A ride-on sweeper needs a wall between the driver's heels and the battery bay under the seat. Heights are from the floor, widths from the machine's middle.

The wall stands on the steel footplate at 380 mm. Two upright posts, 329.5 to 339 mm out on each side, stand against its front and carry the seat's hinges. The battery tub starts 8 mm behind the wall's front face. The seat's underside is at 815 mm.

When the seat is shut, its two rails pass over the wall. Each is an angle: a flat flange under the seat, 236 to 329 mm out with its underside at 809 mm, and an upright leg, 323 to 329 mm out with its lower edge at 773 mm. On the right a latch plate runs beside the rail, from 313 mm out. When the seat is tipped open, a tail on each rail lands on the wall's front at 753 mm, right beside the post. A gas spring on the left rail presses the two tails on with about 900 N in all. We build 1,200 machines a year.

This is a flat closing wall that also stops the seat, so a single laser-cut blank of 3.04 mm S235 does it, welded to the footplate and posts. It needs no bend: the posts stiffen both upright edges.

The blank is 678 mm wide, flush with the posts' outer faces, and 415 mm high. Its top at 795 mm leaves 20 mm under the seat and 14 mm under the rails' flanges. Each upper corner is notched, 29 mm wide and down to 768 mm. That leaves 5 mm under the rails' legs and 3 mm beside the latch plate, while the wall between the notches keeps its full height.

The tails land at 753 mm, 15 mm below the notch and next to the posts. They press the wall back, off the posts, so the welds hold it there. The spring pushes on the left rail alone and the tails may not land together, so one side may take nearly all 900 N. Even if the sheet were held only along the post's outer edge, 13 mm away, a strip of it 40 mm high would see 900 × 13 / (40 × 3.04² / 6) = 190 MPa, below the 235 MPa of S235. Weld that edge right up to the notch, and leave the post's inner corner bare above 735 mm: the rail runs 0.4 mm from the post, and its tail would land on a bead.

The outer weld alone is too weak beside the tail. It lies flush, on one side only, and the tail bends it open from its root: 2 mm deep, it would see 900 × 13 / (40 × 2² / 6) = 440 MPa. So also lay a 3 mm fillet on the floor of each notch, against the back of the post, which runs on up to 800 mm. This fillet is 9.5 mm long, and its middle is 4.8 mm from the outer edge, on which the sheet pries. It takes 900 × 13 / 4.8 = 2,440 N on 9.5 × 2.1 mm, or about 120 MPa, and a fillet in S235 bears about 200 MPa.

At 3 mm the sheet also leaves 5 mm in front of the tub.

CAD program (FreeCAD, mm):

```python
"""Heel panel. Front wall of the battery bay."""

import FreeCAD as App
import Part
from FreeCAD import Vector

SHEET = 3.04
FLOOR_Z = 380
SUPPORT_HALF = 339
HEEL_Y = 432
HEEL_TOP = 795
HEEL_NOTCH = (310, 768)


def corner_edges(shape, x, z):
    """The edges through the sheet at x and z, on both sides."""
    return [
        e for e in shape.Edges
        if abs(abs(e.CenterOfMass.x) - x) < 1e-3 and abs(e.CenterOfMass.z - z) < 1e-3
    ]


half = [
    (SUPPORT_HALF, FLOOR_Z),
    (SUPPORT_HALF, HEEL_NOTCH[1]),
    HEEL_NOTCH,
    (HEEL_NOTCH[0], HEEL_TOP),
]
corners = half + [(-x, z) for x, z in reversed(half)]
points = [Vector(x, HEEL_Y, z) for x, z in corners]

panel = Part.Face(Part.makePolygon(points + points[:1])).extrude(Vector(0, SHEET, 0))
panel = panel.makeFillet(3, corner_edges(panel, *HEEL_NOTCH))
panel = panel.makeFillet(4, corner_edges(panel, HEEL_NOTCH[0], HEEL_TOP))

result = panel
Part.show(result)
```
